This is the main floor of a small folding camera drone. Arms, landing gear, battery and power board all fasten to it. The datum is its centre, with x across and y fore and aft.

- Four arm hinges on the 45 degree diagonals, each with M2.5 threads 51 and 67 mm from the centre, 8.75 mm either side of the diagonal.
- Two leg brackets below, with M2.5 threads at x = ±31 and ±48, y = ±11 mm.
- Four battery posts below, M3, at x = ±35.5, y = ±31 mm.
- Circuit boards on central M3 squares of 30.5 and 45 mm.
- A battery plug 16 mm wide passes up through the middle.
- A folded arm hangs 77 mm from the centre on each diagonal; stay inside that.
- In a drifting landing, one leg bracket puts 3.6 N m of bending into the plate.
- Outdoor use, lowest practical mass, 300 a year.

The landing moment sets the strength needed, and mass decides the material. In a 1.5 mm plate with a 60 mm strip working beside the leg bracket, stress is 3,590 / (60 × 1.5² / 6) = 160 MPa. Quasi-isotropic carbon laminate bears about 500 MPa and is lighter than aluminium. It is routed from flat sheet, which needs no tool of its own.

The outline measures about 121 × 144 mm. Its corners are cut square to the diagonals at 71.4 mm, inside the hanging arms, and still leave 3 mm of laminate outside the outer hinge holes. The sides are drawn in between the hinges.

Holes are 2.7 mm for M2.5 and 3.2 mm for M3. A 20 mm square window with 4 mm corners passes the plug and stays inside the smaller board pattern. Six small slots and one more M3 hole lie toward the front.

The model, in CadQuery:

```python
"""Lower plate."""

import math
import cadquery as cq

M2_5 = 2.5
M3 = 3
CLEAR = {M2_5: 2.7, M3: 3.2}
PLATE_T = 1.5
FOLDED = 200
SLEEVE_D = 22
SKID_X, SKID_Z = (FOLDED - SLEEVE_D) / 2, SLEEVE_D / 2
LOWER_Z = 174
BATTERY_POSTS = [(s * 35.5, e * 31) for e in (-1, 1) for s in (1, -1)]
ARM_ANGLES = (-45, 45, 135, 225)
PIVOT_R = 87
PIVOT_Z = 187
BRACKET_W, FORK_W = 22, 13
CHEEK_Y = (BRACKET_W + FORK_W) / 4
BRACKET_SCREWS = [(x, s * CHEEK_Y) for x in (-20, -36) for s in (1, -1)]
BODY_EDGE = [(10, -71.5, 4), (17, -67.5, 3), (28, -73, 3), (61, -40, 3), (55, -24, 6), (55, 24, 6), (61, 40, 3), (28, 73, 3)]
LOWER_REAR = (18, 63.5, 4)
LOWER_SLOTS = [(x, -61.5, 6, 3, 0) for x in (23, 34)] + [(0, y, 10, 3, 90) for y in (-35, -57)]
LOWER_NOSE_HOLE = (0, -67)
LEAD_WINDOW, LEAD_WINDOW_R = 20, 4  # for the battery lead and the signal leads
BOARD_PITCH, WIDE_BOARD_PITCH = 30.5, 45  # M3 squares of flight controllers and distribution boards
SPLAY = 18
LEG_X = SKID_X - (LOWER_Z - SKID_Z) * math.tan(math.radians(SPLAY))  # where the leg's axis meets the lower plate
LEG_HEAD_X = 3.5
LEG_SCREWS = [(LEG_HEAD_X + e * 8.5, s * 11) for e in (1, -1) for s in (1, -1)]


def rounded(corners):
    """A polygonal plate whose corners (x, y, radius) are rounded."""
    plate = cq.Workplane("XY").polyline([corner[:2] for corner in corners]).close().extrude(PLATE_T)
    for x, y, radius in corners:
        if radius:
            corner = cq.selectors.NearestToPointSelector((x, y, PLATE_T / 2))
            plate = plate.edges("|Z").edges(corner).fillet(radius)
    return plate


def flipped(corners, sx=1, sy=1):
    return [(sx * x, sy * y, *rest) for x, y, *rest in corners]


def whole(half):
    """The corners of a symmetric outline, from its right half."""
    return half + flipped([corner for corner in half[::-1] if corner[0]], sx=-1)


def both_sides(spots):
    return spots + flipped([spot for spot in spots if spot[0]], sx=-1)


def quarters(spots):
    return both_sides(spots + flipped(spots, sy=-1))


def square(pitch):
    return quarters([(pitch / 2, pitch / 2)])


HINGES = [cq.Location((0, 0, 0), (0, 0, 1), angle) * cq.Location((PIVOT_R, 0, PIVOT_Z)) for angle in ARM_ANGLES]
HINGE_SCREWS = [(hinge * cq.Location((x, y, 0))).toTuple()[0][:2] for hinge in HINGES for x, y in BRACKET_SCREWS]
LEG_PLATE_SCREWS = both_sides([(LEG_X + x, y) for x, y in LEG_SCREWS])
CENTRE_WINDOW = whole([(LEAD_WINDOW / 2, e * LEAD_WINDOW / 2, LEAD_WINDOW_R) for e in (-1, 1)])
edge = whole(BODY_EDGE + [LOWER_REAR])
slots = both_sides(LOWER_SLOTS)
holes = [(CLEAR[M2_5], HINGE_SCREWS + LEG_PLATE_SCREWS),
         (CLEAR[M3], BATTERY_POSTS + [LOWER_NOSE_HOLE] + square(BOARD_PITCH) + square(WIDE_BOARD_PITCH))]

part = rounded(edge).cut(rounded(CENTRE_WINDOW))
for x, y, length, width, angle in slots:
    part = part.cut(cq.Workplane("XY").pushPoints([(x, y)]).slot2D(length, width, angle).extrude(PLATE_T))
for diameter, spots in holes:
    part = part.cut(cq.Workplane("XY").pushPoints(spots).circle(diameter / 2).extrude(PLATE_T))

result = part
```
